A rover of 9 kg needs two rear wheel centres a year, to carry hollow rubber tyres of 180 mm.

- Tyre: it stands on two beads, each 3 mm wide and 126 mm inside, with their outer faces 26 mm apart. They are stretched on and glued, and must not creep toward each other. Between them the tyre is open inward.
- Axle: 11.9 mm, with a flat 4.5 mm from its axis that turns the wheel. Peak torque is 2.6 N m.
- Clamping: an M8 nut presses with about 1.9 kN through a 30 mm washer. On the other side is a spacer of 25 mm with a 20 mm hollow. The two faces stand 30 mm apart, evenly about the tyre's middle.
- Load: up to the rover's whole weight, 88 N, on one wheel, with knocks from edges.
- Dry rooms. Low weight is wanted.

Two wheels a year do not pay for a mould, and a wheel machined from solid would be mostly chips. Sintered nylon allows thin walls in any direction without supports, so the material can go only where it works.

The hub is 26 mm across and 30 mm long. Its bore copies the axle's flat with 0.3 mm of play. At 2.6 N m the flat presses on the nylon with about 18 MPa at its edge, which PA12 bears without help from the clamp.

Nine spokes, 4 mm wide and 20 mm deep, carry the load out to the rim, and a 1.2 mm web between them stiffens them against twisting. The rim is a channel, open outward under the tyre, with a 1.2 mm floor. Its two flanges widen into bead seats of 126 mm. A ridge 1 mm high inside each seat stops the bead from creeping inward while the glue sets and afterwards.

CAD program (CadQuery, mm):

```python
"""Rear wheel."""

import cadquery as cq

rear_rim_d = 126
rim_w = 26
rim_depth = 11
rim_wall = 1.2
rear_spokes = 9
spoke_w = 4
spoke_h = 20
web_t = 1.2
hub_d, hub_w, hub_play = 26, 30, 0.3
bead_w = 3
ridge_h = 1
axle_d = 11.9
axle_flat = 4.5

rim_d = rear_rim_d
spokes = rear_spokes

r, w, inner = rim_d / 2, rim_w / 2, rim_d / 2 - rim_depth
bead, well = w - bead_w - 0.1, w - 3 - rim_wall
half = [(inner, w - 2), (inner + 1, w - 1), (inner + 4, w - 1), (inner + 5, w - 3), (r - 3.5, w - 3), (r - 2.5, w), (r, w), (r, bead), (r + ridge_h, bead - 0.3), (r + ridge_h, well), (inner + rim_wall, well)]

hub = cq.Workplane("XY").cylinder(hub_w, hub_d / 2).edges("%CIRCLE").chamfer(1)
web = cq.Workplane("XY").cylinder(web_t, inner + 1)
rib = (
    cq.Workplane("XY")
    .box(inner + 2.5 - hub_d / 2, spoke_w, spoke_h, centered=(False, True, True))
    .edges("|X")
    .fillet(1.5)
    .translate((hub_d / 2 - 2, 0, 0))
)
rim = (
    cq.Workplane("XZ")
    .polyline(half + [(x, -z) for x, z in reversed(half)])
    .close()
    .revolve(360, (0, 0, 0), (0, 1, 0))
)

part = hub.union(web)
for i in range(spokes):
    part = part.union(rib.rotate((0, 0, 0), (0, 0, 1), i * 360 / spokes))
part = part.union(rim)

flat = (
    cq.Workplane("XY")
    .box(axle_d, axle_d, hub_w, centered=(False, True, True))
    .translate((axle_flat + hub_play / 2, 0, 0))
)
bore = cq.Workplane("XY").cylinder(hub_w, (axle_d + hub_play) / 2).cut(flat)
lead_in = cq.Workplane(
    obj=cq.Solid.makeCone(axle_d / 2 + 1, axle_d / 2 - 0.5, 1.5, pnt=cq.Vector(0, 0, -hub_w / 2))
)

result = part.cut(bore).cut(lead_in)
```
